- Two compression springs lie in parallel bores that open at the edge of a 12.7 mm plate. This part closes both bores and takes the springs' push.
- The edge has a recess 74.4 mm long and 3 mm deep, across the plate's full thickness. Measured from the middle of its floor, the spring axes are at ±30 mm and M4 threads, 9 mm deep, at ±16 mm.
- The springs are 10 mm outside and 6.6 mm inside. Each pushes outward with 125 N as set, and up to 173 N while the lift is levelled.
- Another plate slides on one of the plate's faces, so nothing may overhang it.
- Each susceptor lift has two such places: 600 a year.
- It works in cleanroom air up to 60 °C and must not flake.

One flat strip closes both bores and lies in the recess: 74 x 12 x 3 mm, flush with the plate's edge and 0.35 mm back from each face. The countersunk screws fix its place, so a strip of the plate's full width could stand over the face on which the other plate slides: 0.1 mm too much width, threads 0.1 mm off the plate's middle and countersinks 0.1 mm off the strip's own put it 0.25 mm over. The set-back takes that up and leaves 0.1 mm. A flat part at 600 a year is laser cut from sheet, then drilled, tumbled and black anodised.

The load decides the alloy. Each spring pushes 14 mm outside its screw, so the strip bends there with 173 × 14 = 2.4 N m. The countersink for a flush M4 head takes much of that section and leaves a modulus of about 6.8 mm³, which gives some 355 MPa. 6061-T6 yields at about 276 MPa; 7075-T6 holds to about 500 MPa, so 3 mm is enough.

A 4.2 mm hole faces each spring. It is smaller than the coil's 6.6 mm inside, so the whole end coil still has a seat.

The part in FreeCAD (millimetres):

```python
"""Spring strip."""

import FreeCAD as App
import Part
from FreeCAD import Vector

PZ = Vector(0, 0, 1)
NZ = Vector(0, 0, -1)
CLEAR = {2.5: 2.9, 3: 3.4, 4: 4.5, 5: 5.5}
PIN_SPAN = 30
CLAMP_NEAR = 16
STRIP_T, STRIP_L = 3, 74
STRIP_W = 12  # 0.35 back from each face of the 12.7 plate, on which another slides


def bore(mouths, way, d, depth):
    return [Part.makeCylinder(d / 2, depth, mouth, way) for mouth in mouths]


def countersink(mouths, way, d, thickness):
    r = 1.12 * d + 0.05
    cones = [Part.makeCone(r, 0, r, mouth, way) for mouth in mouths]
    return bore(mouths, way, CLEAR[d], thickness) + cones


strip = Part.makeBox(STRIP_W, STRIP_L, STRIP_T, Vector(-STRIP_W / 2, -STRIP_L / 2, 0))
cutters = bore([Vector(0, y, 0) for y in (-PIN_SPAN, PIN_SPAN)], PZ, 4.2, STRIP_T)
cutters += countersink([Vector(0, y, STRIP_T) for y in (-CLAMP_NEAR, CLAMP_NEAR)], NZ, 4, STRIP_T)
for cutter in cutters:
    strip = strip.cut(cutter)

result = strip.removeSplitter()
Part.show(result)
```
